Inside a drone's rudder, a spar ties the thin skin, the ribs and the hinges together. Distances run up from the rudder's foot and aft from its hinge line.
- The rudder is 306 mm long and has a 3 mm end rib inside each end.
- Hinge points with 4 mm round shanks are glued in at 50 and 255 mm. They reach 14 mm aft.
- At the foot, an 8 mm drive socket lies on the hinge line. A 2 mm pin at 12 mm runs aft through it to 7.5 mm behind the hinge line, and must seat in the spar to set the socket's angle.
- The room between the skins is 14.3 mm at 4 mm aft and 13.1 mm at 10 mm aft.
- Air load: a few newtons.
- Built 100 times a year.

The loads are small, so the spar is sized by what has to be glued into it. A plain spruce strip holds shanks and pins well, weighs about 10 g and needs only sawing and three drilled holes.

It is 300 mm long, which fits between the two end ribs. Its 6 mm width starts 4.1 mm behind the hinge line, just clear of the 8 mm socket. The 4 mm shanks pass right through and are held over the full 6 mm. The socket's pin enters by 3.4 mm, enough to set the angle.

The height is 12.8 mm. The skins close in towards the rear, so the strip nearly touches them at its back edge, with about 0.15 mm a side for glue, and leaves a wider wedge of adhesive in front. Bevelling the strip would save little.

The hinge holes are 4.1 mm and the pin's hole is 2.05 mm, so everything slides in with adhesive.

The model, in CadQuery:

```python
"""Rudder spar. x runs up from the strip's lower end, 3 mm above the rudder's foot; y runs aft from the strip's middle, 7.1 mm behind the hinge line."""

import cadquery as cq

PLY = 3
HINGE_D = 4
STRIP_WIDTH = 6
STRIP_HEIGHT = 12.8
RUDDER_HINGES = (50, 255)
RUDDER_SPAN = 306
SOCKET_PIN_U = 12
SOCKET_PIN_HOLE = 2.05


def spar_holes(hinges, pinned):
    return [(u, HINGE_D + 0.1) for u in hinges] + [(SOCKET_PIN_U, SOCKET_PIN_HOLE)] * pinned


span = RUDDER_SPAN
hinges = RUDDER_HINGES
pinned = True

spar = cq.Workplane("XY").box(span - 2 * PLY, STRIP_WIDTH, STRIP_HEIGHT, centered=(False, True, True))
for u, d in spar_holes(hinges, pinned):
    spar = spar.cut(cq.Workplane("XZ").center(u - PLY, 0).circle(d / 2).extrude(STRIP_WIDTH, both=True))

result = spar
```
